- Removable cover round the cable space in the base of an industrial arm. Two alike close the 280° that a fixed back panel leaves open.
- Measured from the vertical axis and the floor.
- Lower support: a machined ring of 265 mm radius with M6 threads at z = 44, 45° either side of each cover's middle. The foot's top, left as cast, is at z = 32.
- At each end a 30 mm wide strip lies behind the seam, with M6 threads 8 mm from the seam at z = 80 and 330.
- Above, a turning band of 270 mm inside radius starts at z = 355 and must not be touched in use; for service it is taken off first.
- Cables inside move out to 253 mm radius.
- No load but knocks and a fitter's hands. It must come off without lifting the arm. Dust, splashes.
- 1,200 a year.

Each cover spans 139.8°. That is under half a circle, so once the turning band is off, it comes straight out sideways while the arm stays where it is, and the missing 0.2° keeps neighbouring edges from jamming.

It is 2 mm mild steel, cut flat with all its holes and then rolled to 265.2 mm inside radius, 0.2 mm over the ring it sits against. Two screws hold the foot and two hold each end. The 6.6 mm holes give the M6 screws some room for rolling error.

The lower edge is at z = 34, 2 mm above the foot. A cast face can easily lie 1 mm high, and the holes allow only 0.3 mm, so a cover that reached down to the foot could stand too high for its screws. The ring behind closes the gap.

The top edge is at z = 372, so it stands 17 mm up inside the turning band. That hides the gap from falling chips, with 2.8 mm left between the two. It is a guard and not a seal. Powder coating covers it all over, cut edges included.

The model, in CadQuery:

```python
"""Drum shell."""

import math
import cadquery as cq

CLEAR = {4: 4.5, 5: 5.5, 6: 6.6, 8: 9, 10: 11, 12: 13.5, 16: 17.5}
FOOT_T = 32
FOOT_GAP = 2  # the foot's top is left as cast, and may lie high
DRUM_R = 265
DRUM_T = 2
DRUM_TOP = 372
DRUM_SCREW_Z = 44
SHELL_SPAN = 140
SEAM_GAP = 0.2
STRIP_SCREWS = [(x, z) for x in (-8, 8) for z in (80, 330)]


def polar(r, angle):
    return r * math.cos(math.radians(angle)), r * math.sin(math.radians(angle))


def sector(r0, r1, a0, a1, z):
    mid = (a0 + a1) / 2
    return (
        cq.Workplane("XY", origin=(0, 0, z))
        .moveTo(*polar(r0, a0))
        .lineTo(*polar(r1, a0))
        .threePointArc(polar(r1, mid), polar(r1, a1))
        .lineTo(*polar(r0, a1))
        .threePointArc(polar(r0, mid), polar(r0, a0))
        .close()
    )


def radial(r, angle, z):
    return cq.Plane(origin=(*polar(r, angle), z), xDir=(0, 0, 1), normal=(*polar(1, angle), 0))


SHELL_SCREWS = (-45, 45)


def seam_holes(r, span, screws):
    return [(math.copysign(span / 2, x) - math.degrees(x / r), z) for x, z in screws]


r = DRUM_R + 0.2
half = (SHELL_SPAN - SEAM_GAP) / 2
low = FOOT_T + FOOT_GAP
screws = seam_holes(DRUM_R, SHELL_SPAN, STRIP_SCREWS) + [(a, DRUM_SCREW_Z) for a in SHELL_SCREWS]  # (angle, z)

# centred on +x
part = sector(r, r + DRUM_T, -half, half, low).extrude(DRUM_TOP - low)
for angle, z in screws:
    part = part.cut(cq.Workplane(radial(r - 1, angle, z)).circle(CLEAR[6] / 2).extrude(6))

result = part
```
